To find the zero of a robot's forearm axis, a sprung gauge pin has to be held over a notch in a turning collar. Sizes are from the forearm's axis and from the notch's plane. The collar's radius is 63.5 mm, and the resting pin's tip must stand 1.5 mm off it. The pin belongs to a bought cartridge with an M8 thread and a 12 mm hexagon; its shoulder sits 20 mm from the tip. The nearest fixed place is a flat on the forearm, 75 mm from the axis and about 17 mm wide, which runs from 50 to 83 mm behind the notch and narrows to a point over the 13 mm nearest to it. Between the two, a fixed reducer flange reaches 74.5 mm radius. Only the gauge's spring loads the holder, but a knock must not shift it. It lives in coolant mist, one on each of 1,500 robots a year.

A straight bar bridges the distance: 91 mm long, 16 mm wide and 10 mm thick. The thickness follows from the pin. Flat at 75 mm plus 10 mm puts the cartridge's shoulder at 85 mm, and 20 mm less is 65 mm, which is 1.5 mm off the collar. No spacer or adjustment is needed.

Its underside passes the reducer's flange with 0.5 mm to spare, so the bar stays straight. The gauge sits about 50 mm beyond the flat, and at this thickness the bar is stiff enough for its spring. The 16 mm width covers the cartridge's hexagon and leaves 4 mm beside the M8 thread.

Two M5 screws, 13 mm apart along the bar, clamp it to the flat, and two 3 mm dowels keep a knock from turning it. Without the dowels, at about 6 kN a screw and a friction of 0.15, a sideways push of some 170 N at the gauge makes the bar slip, and the 5.5 mm holes then let the gauge move up to 2.7 mm, or 2.4 degrees of the axis. The dowels are hardened and 18 mm long, and are driven in flush, 56 and 69.5 mm behind the notch, through the bar and 8 mm into the flat. Even with no help from friction, a 400 N knock at the gauge puts 400 x 69.5 / 13.5 = 2,060 N on the nearer dowel. That is about 290 N/mm2 of shear, which a hardened dowel stands, and 86 N/mm2 on average over its 8 mm in the flat, which aluminium stands too.

The forearm's designer is asked for the two matching holes in the flat, reamed to 3 mm and 8 mm deep. Each piece has its pair reamed in one clamping, so that both dowels enter. The bar is cut from 6061-T6 plate with 5 mm corners, then drilled, reamed and tapped, tumbled, and painted with the dowel holes plugged.

The model, in build123d:

```python
"""Gauge bar. X = 0 is the notch's plane, and the flat lies toward -X. Z = 0 is the bar's underside, 75 mm from the forearm's axis, and +Z points away from that axis."""

import math
from dataclasses import dataclass
from build123d import *

PITCH = {3: 0.5, 4: 0.7, 5: 0.8, 6: 1, 8: 1.25, 10: 1.5, 12: 1.75, 20: 2.5}
CLEARANCE = {3: 3.4, 4: 4.5, 5: 5.5, 6: 6.6, 8: 9, 10: 11, 12: 13.5, 20: 22}


def grid(xs, ys):
    return [(x, y) for x in xs for y in ys]


def tap_drill(size):
    return {8: 6.8, 12: 10.2}.get(size, size - PITCH[size])


@dataclass
class Holes:
    """A pattern of drilled, tapped or reamed holes. sunk: diameter and depth of a counterbore; bored: the depth of the tap drill, where it is not the usual one."""

    name: str
    face: Plane
    points: list
    d: float
    depth: float
    kind: str = "drill"
    through: bool = False
    sunk: tuple = ()
    stock: float = 0
    bored: float = 0

    @property
    def pilot(self):
        return tap_drill(self.d) if self.kind == "tap" else self.d - 0.2 if self.kind == "ream" else self.d

    @property
    def pilot_depth(self):
        if self.through or self.kind == "drill":
            return self.depth
        return self.bored or self.depth + (3 * PITCH[self.d] if self.kind == "tap" else 0.5)

    def cut(self):
        r, pilot = self.d / 2, self.pilot / 2
        outline = [(0, self.stock), (r, self.stock), (r, -self.depth)]
        if self.sunk:
            outline[1:2] = [(self.sunk[0] / 2, self.stock), (self.sunk[0] / 2, -self.sunk[1]), (r, -self.sunk[1])]
        if self.pilot_depth > self.depth:
            outline += [(pilot, -self.depth), (pilot, -self.pilot_depth)]
        point = 0 if self.through else pilot * math.tan(math.radians(20))
        with Locations(*self.places()):
            add(spun(outline + [(0, -self.pilot_depth - point)]), mode=Mode.SUBTRACT)

    def places(self, lift=0):
        return [self.face.location * Pos(x, y, lift) for x, y in self.points]


CENTRE = [(0, 0)]
GAUGE_THREAD = 8


def gauge_hole(place, metal):
    """The cartridge's thread, and the way for its pin through so much metal."""
    return Holes("gauge cartridge", place, CENTRE, GAUGE_THREAD, 10, "tap", through=metal <= 10, stock=1, bored=metal + 1)


GAUGE_BAR = ((-82, 9), 16, 10)
GAUGE_BAR_SCREWS = grid((-76, -63), (0,))
GAUGE_BAR_DOWELS = grid((-69.5, -56), (0,))  # they go on 8 into the flat, and keep a knock from turning the bar
GAUGE_BAR_CUTS = [Holes("screws", Plane.XY.offset(GAUGE_BAR[2]), GAUGE_BAR_SCREWS, CLEARANCE[5], GAUGE_BAR[2], through=True), gauge_hole(Plane.XY.offset(GAUGE_BAR[2]), GAUGE_BAR[2]),
                  Holes("dowels", Plane.XY.offset(GAUGE_BAR[2]), GAUGE_BAR_DOWELS, 3, GAUGE_BAR[2], "ream", through=True)]


def spun(outline):
    """The solid that an outline of (radius, z) sweeps about Z; a third number rounds that corner."""
    with BuildPart() as body:
        with BuildSketch(Plane.XZ) as section:
            Polygon(*[corner[:2] for corner in outline], align=None)
            for r, z, radius in (corner for corner in outline if len(corner) == 3):
                fillet(section.vertices().sort_by_distance((r, z, 0))[0], radius)
        revolve(axis=Axis.Z)
    return body.part


def block(xs, ys, zs, corner=0, mode=Mode.ADD):
    with BuildSketch(Plane.XY.offset(zs[0])) as plan:
        with Locations((sum(xs) / 2, sum(ys) / 2)):
            Rectangle(xs[1] - xs[0], ys[1] - ys[0])
        if corner:
            fillet(plan.vertices(), corner)
    extrude(plan.sketch, zs[1] - zs[0], mode=mode)


def machined(blank, cuts=(), cores=()):
    """A blank, less its cores, with its machined features."""
    with BuildPart() as piece:
        add(blank)
        for core in cores:
            add(core, mode=Mode.SUBTRACT)
        for feature in cuts:
            feature.cut()
    return piece.part


def point(frame, *at):
    return [round(v, 3) for v in (frame * Pos(Vector(*at))).position]


ends, width, thick = GAUGE_BAR
with BuildPart() as bar:
    block(ends, (-width / 2, width / 2), (0, thick), 5)

result = machined(bar.part, GAUGE_BAR_CUTS)
```
